- Bottom plate of a removable microplate stacker. The stacker stands on a turning platter by its weight and is lifted off by hand.
- Datum: middle of the stacker's front face, on the platter. Depths run back toward the carousel's axis, 241 mm away.
- Locating strip: 100 mm long in depth, 14 wide, 8 high, centred 63 back. Play sideways 0.1 mm a side.
- Key pin: 4 mm across, 4 high, 30 back, 25 to the right seen from the front. It must reveal a stacker put in backwards.
- Side walls: inner faces 88.4 apart, 110 deep; 3.4 mm holes 16 and 94 back, 4 up.
- Back strip: 123 back; 3.4 mm holes 9 either side of centre, 4 up.
- Room: a 40° share of the circle; a shovel passes 9 mm above the platter.
- Load 50 N; dry heat at 180 °C.
- 1,350 a year.

The foot locates the stacker, carries it and holds its walls together at 180 °C, so it is milled from 8 mm 6061-T6 plate. A slot of 100.6 x 14.2 mm drops over the strip, with 0.1 mm on each side and 0.3 mm at each end. Its ends widen to 24 mm, because a cutter leaves round corners and the strip's are square. The slot goes right through, so the 8 mm strip ends flush with the foot, 1 mm below the shovel.

A 6 mm hole, 4.5 mm deep, clears the key pin. Turned round between empty places, the foot's solid underside lands on the pin and the stacker stands crooked, 4 mm high at the pin.

The thickness leaves 2.5 mm above and below the M3 threads in the edges. Behind the walls the plate narrows from 88.4 to 64 mm: at its rear edge, 118 mm from the axis, a 40° share is only 2 x 118 x tan 20° = 85.9 mm wide.

CAD program (build123d, mm):

```python
"""Stacker foot."""

from build123d import *

KEY_AT = (-30, 25)
KEY_H = 4
KEY_HOLE = 6
STRIP_L = 100
STRIP_W = 14
STRIP_R = 178
STRIP_PLAY = 0.2
STACKER_R, STACKER_H, STACKER_D, STACKER_W, END_T = 241, 532, 123, 88.4, 8
WALL_D = 110
WALL_SCREWS = [(x, z) for x in (-16, -94) for z in (END_T / 2, STACKER_H - END_T / 2)]
BACK_SCREWS = [(y, z) for y in (-9, 9) for z in (END_T / 2, STACKER_H - END_T / 2)]  # two at each end keep the stacker square
END_REAR_W, SLOT_END = 64, (6, 24)
THREAD_PITCH = {2: 0.4, 3: 0.5, 4: 0.7, 5: 0.8, 6: 1}
DOWN = (Align.CENTER, Align.CENTER, Align.MAX)
X, Y, Z = Vector(1, 0, 0), Vector(0, 1, 0), Vector(0, 0, 1)


def facing(point, way):
    return Location(Plane(point, z_dir=way))


def drill(points, d, depth, way=Z):
    """Holes into a face that looks toward way."""
    with Locations(*[facing(p, way) for p in points]):
        Cylinder(d / 2, depth, align=DOWN, mode=Mode.SUBTRACT)


def tap(points, m, depth, way=Z):
    drill(points, m, depth, way)
    drill(points, m - THREAD_PITCH[m], depth + 3 * THREAD_PITCH[m], way)


def end_plate():
    w, rear = STACKER_W / 2, END_REAR_W / 2
    with BuildPart() as plate:
        with BuildSketch():
            Polygon((0, -w), (0, w), (-WALL_D, w), (-STACKER_D, rear), (-STACKER_D, -rear), (-WALL_D, -w), align=None)
        extrude(amount=END_T)
        for side in (-1, 1):
            tap([(x, side * w, END_T / 2) for x, z in WALL_SCREWS[::2]], 3, 8, Y * side)
        tap([(-STACKER_D, y, z) for y, z in BACK_SCREWS[::2]], 3, 5, -X)
    return plate.part


length = STRIP_L + 3 * STRIP_PLAY
with BuildPart() as foot:
    add(end_plate())
    with BuildSketch():
        with Locations((STRIP_R - STACKER_R, 0)):
            Rectangle(length, STRIP_W + STRIP_PLAY)
            with GridLocations(length - SLOT_END[0], 1, 2, 1):
                SlotOverall(SLOT_END[1], SLOT_END[0], rotation=90)
    extrude(amount=END_T, mode=Mode.SUBTRACT)
    drill([(*KEY_AT, 0)], KEY_HOLE, KEY_H + 0.5, -Z)

result = foot.part
```
